Two stacks of disc springs in a thyristor module need a common abutment that holds 9 kN on each stack for the module's whole life. Measured from the module's centre, the springs push up at x = ±18 mm, each on a circle of 16.3 mm diameter round a post whose insulating sleeve is 15.6 mm across, and six M5 screws at (0, ±18) and (±27.5, ±18) hold the abutment down by heads 8.5 mm across and 3.5 mm high. With 20,000 wanted a year, it has to fit a sealed housing that leaves 64 x 45 mm in plan at this level and a roof 10.9 mm above the springs' contact, while the stacks' heights scatter by 0.4 mm each way.

Bending sets the steel and the thickness. Along the line through both post holes only 63.5 − 2 × 15.8 = 31.9 mm of plate remains. At 6 mm thick that gives 9000 N × 12.8 mm / 191 mm³ = 600 MPa, with more at the hole edges, so I take 42CrMo4, hardened and tempered. At 5 mm it would be 870 MPa before the hole edges count. With 6 mm, the screw heads keep 1.4 mm to the roof, or 1.0 mm on the tallest stack.

The post holes are 15.8 mm: 0.1 mm clear of the sleeve all round, and a centred spring's 16.3 mm edge still lands on steel.

The outline, 63.5 x 44.6 mm with 4 mm corners, just carries the screw heads in full and clears the housing.

At this volume the flat outline is blanked in a die. The screw holes are drilled: 1.6 mm of metal outside them is too little for punching 6 mm plate.

CAD program (FreeCAD, mm):

```python
"""Clamp plate."""

import FreeCAD as App
import Part
from FreeCAD import Vector

STACK_PITCH = 36
STACKS = (-STACK_PITCH / 2, STACK_PITCH / 2)
PLATE_L, PLATE_W, PLATE_T, PLATE_R, PLATE_HOLE = 63.5, 44.6, 6, 4, 15.8
SCREW_HOLE = 5.3
SCREW_X = 27.5
SCREW_Y = 18
SCREWS = [(i * SCREW_X, j * SCREW_Y) for j in (-1, 1) for i in (j, 0, -j)]

plate = Part.makeBox(PLATE_L, PLATE_W, PLATE_T, Vector(-PLATE_L / 2, -PLATE_W / 2, 0))
corners = [e for e in plate.Edges if abs(e.CenterOfMass.z - PLATE_T / 2) < 0.001]
plate = plate.makeFillet(PLATE_R, corners)

holes = [Part.makeCylinder(PLATE_HOLE / 2, PLATE_T + 2, Vector(x, 0, -1)) for x in STACKS]
holes += [Part.makeCylinder(SCREW_HOLE / 2, PLATE_T + 2, Vector(x, y, -1)) for x, y in SCREWS]

result = plate.cut(holes)
Part.show(result)
```
